We need 20,000 hinge rods a year for a fold-up shower seat. The rod also sets the force of the springs that keep the seat from dropping. Measure from its middle.

- It passes through seven fixed wooden bars with 8.2 mm bores, at 50 mm centres, and eight moving ones with 8.5 mm bores. It is pushed in from one side.
- Spring seats in the outermost bars lie 175 mm to each side. On each come a 1.5 mm washer and four disc springs in series, with 8.2 mm bores. Each spring is 1.3 mm high when free and gives the wanted 600 N at 1.0 mm.
- An M5 x 12 screw with a 2 mm washer closes each end. Fully tightened, it must give the right spring force with no adjusting.
- With a sitter on the front edge, 1.3 kN crosses each of the twelve 1 mm gaps between the bars that carry the load.
- Constantly damp.

The bores call for an 8 mm rod, which is a stock size of cold-drawn bar. I take stainless steel 304 because of the damp. Shear is low, 1,300 N / 50 mm² = 26 MPa. Bending between the bars governs: I estimate 270 MPa against at least 350 MPa for drawn bar, to be confirmed by a load test.

The length does the adjusting. Each end stands 175 + 1.5 + 4 x 1.0 = 180.5 mm from the middle, so the rod is 361 mm long. The end washers stop against it when the springs are at 1.0 mm, and more torque on the screws cannot squeeze them further.

Each end is drilled 19 mm deep and tapped M5 for 15 mm. The screw reaches 10 mm in, so it tightens on the washer before it runs out of thread. A 0.5 mm chamfer eases the rod through the bores and still leaves a flat ring for the washer. The bar is sawn, then faced, chamfered, drilled and tapped at each end.

CAD program (FreeCAD, mm):

```python
"""Pivot rod. Along z, tapped at both ends."""

import FreeCAD as App
import Part
from FreeCAD import Vector

BAR_W = 24
GAP = 1  # between an upright and a slat: room for the bars to swell
PITCH = 2 * (BAR_W + GAP)
UPRIGHTS = 7
RAIL_L = (UPRIGHTS - 1) * PITCH + BAR_W
OUTER_W = 28
OUTER_X = RAIL_L / 2 + GAP + OUTER_W / 2
ROD_D, ROD_CHAMFER = 8, 0.5  # cold-drawn bar
COUNTERBORE_DEPTH = 16
STACK_X = OUTER_X + OUTER_W / 2 - COUNTERBORE_DEPTH  # a counterbore's floor
THRUST_T = 1.5
DISCS = 4  # in series on each end of the rod; they follow the wood's movement
DISC_H = 1
DISC_X = STACK_X + THRUST_T  # the first one's rim
ROD_L = 2 * (DISC_X + DISCS * DISC_H)  # it sets the springs: both screws are tightened home on its ends
BOLT_D = 5
TAP_DRILL_D, TAP_DEPTH, TAP_DRILL_DEPTH = 4.2, 15, 19

rod = Part.makeCylinder(ROD_D / 2, ROD_L, Vector(0, 0, -ROD_L / 2))
rims = [e for e in rod.Edges if isinstance(e.Curve, Part.Circle)]
rod = rod.makeChamfer(ROD_CHAMFER, rims)

for side in (1, -1):
    end = Vector(0, 0, side * ROD_L / 2)
    inward = Vector(0, 0, -side)
    rod = rod.cut(Part.makeCylinder(BOLT_D / 2, TAP_DEPTH, end, inward))
    rod = rod.cut(Part.makeCylinder(TAP_DRILL_D / 2, TAP_DRILL_DEPTH, end, inward))

result = rod
Part.show(result)
```
